Through the middle of a robot's swing joint rises its cable harness, 45 mm thick. Grease fills the gears round it. This piece keeps the two apart and stands still while the turret turns.

Heights are from the top of the base's deck:
- Deck: 40 mm thick, with a 70 mm bore and a counterbore 79 across and 4 deep at its top. A reducer with a 71 mm hole is bolted down over it.
- A gear with a 76 mm bore turns round the piece at up to 630 rpm.
- A lip seal, 70 × 90 × 10, sits in the turret at 182 to 192 and turns at up to 15 rpm.
- The turret's top lies at 196.
- The harness twists by ±180° inside.
- 300 a year.

A seal track and a cable pipe in one: that points to a steel tube, turned and ground outside. The lip moves at only π × 0.07 × 15 / 60 = 0.055 m/s, but even a slow one wants a track of 45 HRC, and C45 as supplied has only some 200 HB. So the track, from 178 to 196, is induction-hardened to at least 45 HRC, about 1 mm deep, before it is ground. C45 takes that.

The outside is 70 mm, set by the seal, and clears the spinning gear by 3 mm all round. A 4 mm wall leaves a 62 mm bore, 17 more than the harness. The bore's ends are chamfered so that no edge cuts the leads.

The lower 36 mm is ground 0.07 mm larger than the bore in the deck and pressed in, which holds it and keeps grease from creeping down. Above it a collar, 78 across and 4 thick, lies in the counterbore, where the reducer traps it. The sleeve can't climb.

It ends at 205, 9 mm above the turret, so that dirt lying there doesn't run in.

The turret's seal comes down over this end. A 0.8 mm chamfer alone leaves an edge 68.4 mm across, which can cut the lip or turn it over. So the outside tapers to 66 mm at the top, at 20° to the axis over the last 5.5 mm, with its edges rounded by 0.5 mm. The taper starts at 199.5, well above the seal, and leaves 2 mm of wall at the tip.

The part in CadQuery (millimetres):

```python
"""Swing sleeve."""

import math
import cadquery as cq

LEAD_IN = 0.8  # chamfer on pilots, seats and shaft ends
SLEEVE_TIGHT = 0.001  # a pressed cable sleeve is larger by this share of its diameter

SWING_SEAL = (70, 90, 10)  # a DIN 3760 lip seal: bore, outside, width
SWING = 140
BASE_DECK = 100
DISC_TOP = 336
SLEEVE_COLLAR, SLEEVE_WALL, SLEEVE_PROUD = (4, 4), 4, 9  # the cable sleeves; that of axis 1 stands so far out of the turret
SEAL_TAPER = (2, 20, 0.5)  # leads a seal's lip over a sleeve's end: how far it narrows on each side, its angle to the axis, the rounding of its edges

DECK_THICK = SWING - BASE_DECK


def sleeve(seal, low, high):
    """In the coordinates of its reducer, whose carrier traps the collar."""
    r, (wide, thick), (narrow, angle, rounding) = seal[0] / 2, SLEEVE_COLLAR, SEAL_TAPER
    seat, taper_from = r * (1 + SLEEVE_TIGHT), high - narrow / math.tan(math.radians(angle))
    profile = [(r - SLEEVE_WALL, low), (seat, low), (seat, -thick), (r + wide, -thick), (r + wide, 0), (r, 0),
               (r, taper_from), (r - narrow, high), (r - SLEEVE_WALL, high)]
    return (
        cq.Workplane("XZ")
        .polyline(profile).close()
        .revolve(360, (0, 0, 0), (0, 1, 0))
        .faces("<Z").edges().chamfer(LEAD_IN)
        .faces(">Z").edges(cq.selectors.RadiusNthSelector(0)).chamfer(LEAD_IN)
        # both edges of the taper
        .edges("%CIRCLE")
        .filter(lambda e: e.Center().z > taper_from - 0.01 and e.radius() > r - narrow - 0.01)
        .fillet(rounding)
    )


# The seal's track, from 178 to 196, is induction-hardened to at least 45 HRC, about 1 mm deep, before it is ground
result = sleeve(SWING_SEAL, -DECK_THICK, DISC_TOP - SWING + SLEEVE_PROUD)
```
